A camera gives off 2.5 W inside a sealed plastic drum. This part has to take the heat out through the drum's back wall. Volume: 100 a year.

- Datum: the drum's tilt axis; distances run to the rear, along the lens's axis.
- The camera's back, 28 × 26 mm, is at 10 mm.
- The drum's back has a flat seat at 22 mm, up to 36.6 mm wide and 33.6 mm high, on a wall 2 mm thick. The wall may be opened as needed.
- The drum tilts inside a yoke: nothing may reach more than 37 mm from the tilt axis.
- Camera and drum vary by a few tenths of a millimetre, and nothing may press hard on the camera.
- The joint must stay watertight. Mud and spray outside, air up to 40 °C.

Heat should cross as few joints as possible, so fins and stem are one block of 6061-T6, milled in two set-ups and anodised black.

The stem, 20 × 16 mm, reaches in through the wall and stops 1.5 mm short of the camera. A soft 2 mm pad fills that gap. At 3 W/mK it costs 0.0015 / (3 × 0.00032) = 1.6 K/W, or 4 K. A 1 mm pad in a 0.8 mm gap would cost only 0.0008 / (3 × 0.00032) = 0.8 K/W, or 2 K. But it would be squeezed by only 0.2 mm, and lose the camera where the tolerances widen the gap by more. The 2 mm pad is squeezed by 0.5 mm, and allows that much extra gap.

Outside, the block is 36 × 33 mm and ends at 32 mm. Its edges are rounded to 4 mm, which brings the corners to 34.7 mm from the tilt axis. Ten slots, 1.6 mm wide, leave fins of 1.2 mm. They lie 1 mm deep in a window, so the rim takes the knocks.

Two M3 holes, 6 mm deep and closed at the end, let screws pull it on from inside without a path for water. Sealant fills the seat.

The outer surface is small, so the camera's rise over the air has to be tested.

The part in FreeCAD (millimetres):

```python
"""Heat sink. The hump on the drum's back; z runs along the lens's axis, to the rear."""

import FreeCAD as App
import Part
from FreeCAD import Vector

HUMP = (36, 32, 33)  # the camera's heat sink
HUMP_R = (6, 4)  # its corners, and the edge of its face
HUMP_SEAT = (22, 2)  # z of its flat on the drum, and the wall under it
HUMP_WINDOW = (27, 15, 1)
HUMP_SLOTS = (10, 2.8, 1.6, 4)  # between its fins: count, pitch, width, depth
HUMP_STEM = (20, 16)  # reaches in to the camera
HUMP_SCREWS = [(s * 14, s * 11) for s in (-1, 1)]
HUMP_THREAD = (5, 6)  # M3: depth of thread and hole
THIN_PAD = (2, 1.5)  # soft thermal pad behind the camera, which takes up the tolerances: thickness, gap
CAMERA = (28, 20, 26)
CAMERA_Y = -10
STEM_Y = CAMERA_Y + CAMERA[1] + THIN_PAD[1]


def rounded_box(length, width, radius, bottom, top):
    box = Part.makeBox(length, width, top - bottom, Vector(-length / 2, -width / 2, bottom))
    upright = [e for e in box.Edges if e.BoundBox.ZLength > (top - bottom) / 2]
    return box.makeFillet(radius, upright)


def slot(x, length, width, bottom, top):
    r, y = width / 2, (length - width) / 2
    a, b = Vector(x + r, -y, bottom), Vector(x + r, y, bottom)
    c, d = Vector(x - r, y, bottom), Vector(x - r, -y, bottom)
    wire = Part.Wire([
        Part.LineSegment(a, b).toShape(),
        Part.Arc(b, Vector(x, y + r, bottom), c).toShape(),
        Part.LineSegment(c, d).toShape(),
        Part.Arc(d, Vector(x, -y - r, bottom), a).toShape(),
    ])
    return Part.Face(wire).extrude(Vector(0, 0, top - bottom))


(count, pitch, wide, deep), (width, face, high), seat = HUMP_SLOTS, HUMP, HUMP_SEAT[0]

sink = rounded_box(width, high, HUMP_R[0], seat, face)
sink = sink.makeFillet(HUMP_R[1], [e for e in sink.Edges if e.CenterOfMass.z > face - 0.001])
sink = sink.fuse(rounded_box(*HUMP_STEM, 2, STEM_Y, seat)).removeSplitter()
sink = sink.cut(rounded_box(*HUMP_WINDOW[:2], 1, face - HUMP_WINDOW[2], face))

for i in range(count):
    x = (i - (count - 1) / 2) * pitch
    sink = sink.cut(slot(x, HUMP_WINDOW[1] - 1, wide, face - deep, face))

for x, y in HUMP_SCREWS:
    sink = sink.cut(Part.makeCylinder(1.5, HUMP_THREAD[0], Vector(x, y, seat)))
    sink = sink.cut(Part.makeCylinder(1.25, HUMP_THREAD[1], Vector(x, y, seat)))

result = sink.removeSplitter()
Part.show(result)
```
